A robot gripper has two fingers on levers. The motor turns one lever, and that one must turn yours by the same angle the other way. Yours carries the second finger.

From your pivot, an 8 mm pin: the driving lever's axis is 24 mm to the side. It has teeth of module 1.5 and 20 degrees on a 24 mm pitch circle, with a gap on the line between the axes when the fingers are shut. Both levers run in a 7 mm space between two plates.

The plastic finger points straight down when shut and swings out 45 degrees. Its slot is 7.5 x 6.5 mm and ends 42.25 mm below the pivot, the 7.5 lying in the plane of motion. A 3 mm cross pin, tight in the finger, sits 25 mm below the pivot.

Your lever normally passes 3.5 N m, but 10 at peak if its finger alone meets something. The yearly need is 100.

The lever is a flat shape with a few teeth, so a laser cuts outline and teeth together from 6 mm steel. Gear cutting for 100 pieces would cost more and gain little at this slow speed. The plate leaves 0.5 mm on each side in the 7 mm space.

Six teeth of a 16-tooth gear are enough: 45 degrees is two tooth pitches, and the rest keep the mesh safe at both ends. One tooth lies on the line between the axes when shut, to fill the partner's gap. The teeth are 0.15 mm thinner than standard, which absorbs the scatter of a laser cut.

At worst, 10 N m at 12 mm is 833 N on the teeth. The tang is 7 mm wide, and 10,000 / (6 x 7² / 6) = 204 MPa bends it. The steel carries both; it is case hardened against wear on the teeth and the 8.2 mm bore. The cross hole is 3.2 mm, drilled while the steel is soft, so the pin grips the finger only.

CAD program (build123d, mm):

```python
"""Geared finger lever, drawn lying flat: the pivot is the z axis, the finger hangs toward -y, and the driving lever's axis is at x = -24."""

import math
from collections import namedtuple
from build123d import *

PITCH = {2: 0.4, 2.5: 0.45, 3: 0.5, 4: 0.7, 5: 0.8, 6: 1, 8: 1.25, 10: 1.5}
Z = Vector(0, 0, 1)
CUT, KEEP = Mode.SUBTRACT, Mode.INTERSECT
LEVER_HALF = 3
FINGER_MODULE = 1.5
FINGER_TEETH = 16
FINGER_SHAFT = 8
TANG = (7, 42)
SECTOR_TEETH = 24
PINION_SHIFT = 0.4
TANG_PIN = (3, 20)
TANG_PIN_Z = -25
Bore = namedtuple("Bore", "at along d depth thread", defaults=(0,))


def circle_of(r, count, first=0):
    return [(r * math.cos(a), r * math.sin(a)) for a in (math.radians(first + 360 * k / count) for k in range(count))]


def polar(r, angle):
    return circle_of(r, 1, angle)[0]


def peg(at, along, d, length):
    return Solid.make_cylinder(d / 2, length, Plane(at, z_dir=along))


def drilled(spots, along, d, depth):
    return [Bore(Vector(at), along, d, depth) for at in spots]


def drill(holes):
    add([peg(h.at, h.along, h.d, h.thread or h.depth) for h in holes], mode=CUT)
    if cores := [peg(h.at, h.along, h.d - PITCH[h.d], h.depth) for h in holes if 0 < h.thread < h.depth]:
        add(cores, mode=CUT)


def root_radius(teeth, shift=0.0):
    return FINGER_MODULE * (teeth / 2 - 1.25 + shift)


def tooth(turn, teeth, shift=0.0):
    """One involute tooth of the gripper's gears."""
    pitch_r, tip_r = FINGER_MODULE * teeth / 2, FINGER_MODULE * (teeth / 2 + 0.9 + shift)
    base_r, involute = pitch_r * math.cos(math.radians(20)), lambda a: math.tan(a) - a
    half = (math.pi / 2 - 0.1 + 2 * shift * math.tan(math.radians(20))) / teeth + involute(math.radians(20))
    radii = (base_r, 0.6 * base_r + 0.4 * tip_r, tip_r)
    a, b = ([Vector(*polar(r, turn + s * math.degrees(half - involute(math.acos(base_r / r))))) for r in radii] for s in (1, -1))
    roots = [Vector(*polar(root_radius(teeth, shift) - 0.5, turn + s * math.degrees(half))) for s in (1, -1)]
    lines = [Edge.make_line(p, q) for p, q in ((a[2], b[2]), (b[0], roots[1]), (roots[1], roots[0]), (roots[0], a[0]))]
    return Face(Wire([Edge.make_three_point_arc(*a), Edge.make_three_point_arc(*b), *lines]))


def lever_outline(driven):
    step, root, hub = 360 / SECTOR_TEETH, root_radius(SECTOR_TEETH, -PINION_SHIFT), root_radius(FINGER_TEETH)
    with BuildSketch(mode=Mode.PRIVATE) as lever:
        if driven:
            Polygon((0, 0), polar(2 * root, 90 - 4 * step), polar(2 * root, 90 + 0.8 * step), align=None)
            Circle(root, mode=KEEP)
            add([tooth(90 + (0.5 - n) * step, SECTOR_TEETH, -PINION_SHIFT) for n in range(5)])
        Circle(hub)
        Rectangle(*TANG, align=(Align.CENTER, Align.MAX))
        fillet([v for v in lever.vertices() if abs(Vector(v).length - hub) < 0.01 and abs(v.Y) > 1], 0.6)
        add([tooth(180 + (1 + driven / 2 - n) * 360 / FINGER_TEETH, FINGER_TEETH) for n in range(6 - driven)])
        Circle(FINGER_SHAFT / 2 + 0.1, mode=CUT)
    return lever.sketch


def lever_holes():
    return drilled([(0, TANG_PIN_Z, 0)], Z, TANG_PIN[0] + 0.2, 2 * LEVER_HALF)


driven = False

with BuildPart() as lever:
    extrude(lever_outline(driven), 2 * LEVER_HALF, dir=Z)
    drill(lever_holes())

result = lever.part
```
